The underside of our steering servo needs a closing cover. It keeps out splashed water, steadies the rear of the motor and takes the heads of the case screws.

Datum: x from the case's middle toward the output end, z up from the lowest plane allowed, in mm. The frame above is 40.5 x 21, with 1.2 walls and corner posts that reach 2 mm inward from the screws' axes, and ends at z 3; a 0.7 rubber cord lies in the seam. Four screws, 2 mm with heads 3.5 x 1.3 and a sealing patch under each head, stand at (±18.15, ±8.4) and pull 150 N each. Their heads may not pass below z 0.

The motor is 15 across, on (-4.8, 0), with its rear at z 1.7 and the end of its shaft flush there. A foam pad of 4 x 16 is stuck on the inside at x 13.4 and pushes down with about 5 N. A grommet with a rim 8 wide leaves through the frame's wall at the output end, just above z 3. We build 8,000 a year.

The motor's rear leaves only 1.7 mm above the lowest plane, so the cover is a shallow tray: underside at z 0.5, floor 1 mm thick. I mould it in PA6-GF30, stiff enough for so thin a floor.

Notches in the corners put the screw heads' seats at z 1.3, so the heads end level with z 0. Each head bears on a plain ring between 3.5 and 2.2 mm, 5.8 mm², which makes 26 MPa at 150 N. The holes lie inside the rubber cord, so the patch under each head must keep the water out of them.

A lip 0.8 mm thick rises 1.5 mm into the frame. It locates the cover and stiffens it between the screws, where the rubber cord pushes it away. It is cut out for 8.6 mm at the output end to let the grommet's rim pass. Outside the lip, a step 0.5 mm high squeezes the 0.7 mm cord by up to 28%.

Two low arcs with 0.4 mm of play on the diameter steady the motor. A 0.2 mm relief keeps the floor off its shaft.

The model, in build123d:

```python
"""Bottom cover."""

import math
from collections import namedtuple
from build123d import *

CASE_L, CASE_W, CORNER_R = 40.5, 21, 1.4
WALL = 1.2
BASE_Z = 0.5
LOW_SEAM_Z = 3
EDGE_R, INSIDE_R = 0.3, 0.5
LEAD_IN = 0.3  # room on each side of the grommet's rim; half of it bevels the lip
LIP_T = 0.8
LOW_LIP_H = 1.5
LIP_PLAY = 0.05
SEAM_CORD, SEAM_GAP = 0.7, 0.5  # the seam rings stand out as a bead; they are squeezed by 28%, by 19% where the bottom cover bows
SCREW_INSET = 2.1
CASE_HEAD_H = 1.3
CASE_SCREW_HOLE = 2.2
POST_R = 2
NOTCH = 4.25
SCREW_XY = [(sx * (CASE_L / 2 - SCREW_INSET), sy * (CASE_W / 2 - SCREW_INSET)) for sx in (-1, 1) for sy in (-1, 1)]
SHIFT = 0.4
SHORT_TIP = 0.87
BACKLASH = 0.01
FIRST_BACKLASH, THIRD_BACKLASH = 0.04, 0.02
Gear = namedtuple("Gear", "module teeth shift addendum backlash", defaults=[1, BACKLASH])
MOTOR_PINION, FIRST_WHEEL = Gear(0.3, 9, SHIFT, SHORT_TIP), Gear(0.3, 35, -SHIFT, backlash=FIRST_BACKLASH)
FIRST_PINION, SECOND_WHEEL = Gear(0.3, 10, SHIFT, SHORT_TIP), Gear(0.3, 35, -SHIFT)
SECOND_PINION, THIRD_WHEEL = Gear(0.3, 10, SHIFT, SHORT_TIP), Gear(0.3, 41, -SHIFT, backlash=THIRD_BACKLASH)
THIRD_PINION, OUTPUT_WHEEL = Gear(0.4, 10, SHIFT, SHORT_TIP), Gear(0.4, 39, -SHIFT)
STAGES = [(MOTOR_PINION, FIRST_WHEEL), (FIRST_PINION, SECOND_WHEEL), (SECOND_PINION, THIRD_WHEEL), (THIRD_PINION, OUTPUT_WHEEL)]
CENTRES = [pinion.module * (pinion.teeth + wheel.teeth) / 2 for pinion, wheel in STAGES]


def polar(radius, angle, centre=(0, 0)):
    return centre[0] + radius * math.cos(math.radians(angle)), centre[1] + radius * math.sin(math.radians(angle))


FIRST_XY = (-11.4, 0)
MOTOR_XY = polar(CENTRES[0], 0, FIRST_XY)
MOTOR_D = 15
MOTOR_BOSS_D = 4
DRUM_T = 1
CRADLE_W = 12
REAR_PLAY = 0.4
SHAFT_RELIEF = 0.2
FLOOR_T, END_BEVEL = 1, 0.7
FLOOR_Z = BASE_Z + FLOOR_T
GROMMET_W = 6.6
GROMMET_RIM = 0.7
UP = (Align.CENTER, Align.CENTER, Align.MIN)
DOWN = (Align.CENTER, Align.CENTER, Align.MAX)


def level(z):
    return Plane.XY.offset(z)


def at(xy, z):
    return (*xy, z)


def case_outline(inset=0):
    with BuildSketch(mode=Mode.PRIVATE) as outline:
        RectangleRounded(CASE_L - 2 * inset, CASE_W - 2 * inset, CORNER_R - inset)
    return outline.sketch


def seam_outline(inset=SEAM_CORD):
    """The step round which a seam ring is stretched; its corners are centred on the screws."""
    with BuildSketch(mode=Mode.PRIVATE) as outline:
        RectangleRounded(CASE_L - 2 * inset, CASE_W - 2 * inset, SCREW_INSET - inset)
    return outline.sketch


def room_outline(inset=0):
    """The inside of the case, between its four corner posts."""
    x, y = CASE_L / 2 - WALL - inset, CASE_W / 2 - WALL - inset
    post = SCREW_INSET + POST_R - WALL
    quarter = [(x, y - post), (x - post, y - post), (x - post, y)]
    corners = [(sx * u, sy * v) for sx, sy in ((1, 1), (-1, 1), (-1, -1), (1, -1)) for u, v in quarter[::sx * sy]]
    with BuildSketch(mode=Mode.PRIVATE) as outline:
        with BuildLine():
            FilletPolyline(corners, radius=[INSIDE_R, post - 2 * EDGE_R, INSIDE_R] * 4, close=True)
        make_face()
    return outline.sketch


def cradle_outline(play):
    """Two arcs that hold the motor's can."""
    with BuildSketch(mode=Mode.PRIVATE) as outline:
        with Locations(MOTOR_XY):
            Circle((MOTOR_D + play) / 2 + DRUM_T)
            Circle((MOTOR_D + play) / 2, mode=Mode.SUBTRACT)
            Rectangle(2 * MOTOR_D, CRADLE_W, mode=Mode.INTERSECT)
    return outline.sketch


with BuildPart() as cover:
    extrude(level(BASE_Z) * case_outline(), amount=LOW_SEAM_Z - SEAM_GAP - BASE_Z)
    # Corner notches for the screw heads, and broken edges between them
    with BuildSketch(level(BASE_Z)):
        with GridLocations(CASE_L, CASE_W, 2, 2):
            RectangleRounded(2 * NOTCH, 2 * NOTCH, NOTCH - SCREW_INSET)
    extrude(amount=CASE_HEAD_H - BASE_Z, mode=Mode.SUBTRACT)
    chamfer(cover.edges().group_by(Axis.Z)[0].filter_by(lambda e: abs(e.center().X) > CASE_L / 2 - 0.01), END_BEVEL)
    fillet(cover.edges().group_by(Axis.Z)[0].filter_by(lambda e: abs(e.center().Y) > CASE_W / 2 - 0.01), EDGE_R)
    # Rebate of the seam ring, lip and room
    extrude(level(LOW_SEAM_Z) * seam_outline(), amount=-SEAM_GAP)
    extrude(level(LOW_SEAM_Z) * room_outline(LIP_PLAY), amount=LOW_LIP_H)
    chamfer(cover.edges().group_by(Axis.Z)[-1], LEAD_IN / 2)
    with BuildPart(mode=Mode.SUBTRACT) as room:
        extrude(level(FLOOR_Z) * room_outline(LIP_PLAY + LIP_T), amount=LOW_SEAM_Z + LOW_LIP_H - FLOOR_Z)
        fillet(room.edges().group_by(Axis.Z)[0], EDGE_R)
    with Locations((CASE_L / 2, 0, LOW_SEAM_Z)):
        Box(2 * NOTCH, GROMMET_W + 2 * (GROMMET_RIM + LEAD_IN), LOW_LIP_H, align=UP, mode=Mode.SUBTRACT)
    # Cradle for the motor's rear cap, and a relief under its shaft
    extrude(level(FLOOR_Z) * cradle_outline(REAR_PLAY), amount=LIP_T)
    with Locations(at(MOTOR_XY, FLOOR_Z)):
        Cylinder(MOTOR_BOSS_D / 2, SHAFT_RELIEF, align=DOWN, mode=Mode.SUBTRACT)
    # Holes of the case screws
    with Locations(*[at(xy, BASE_Z) for xy in SCREW_XY]):
        Cylinder(CASE_SCREW_HOLE / 2, LOW_SEAM_Z - BASE_Z, align=UP, mode=Mode.SUBTRACT)

result = cover.part
```
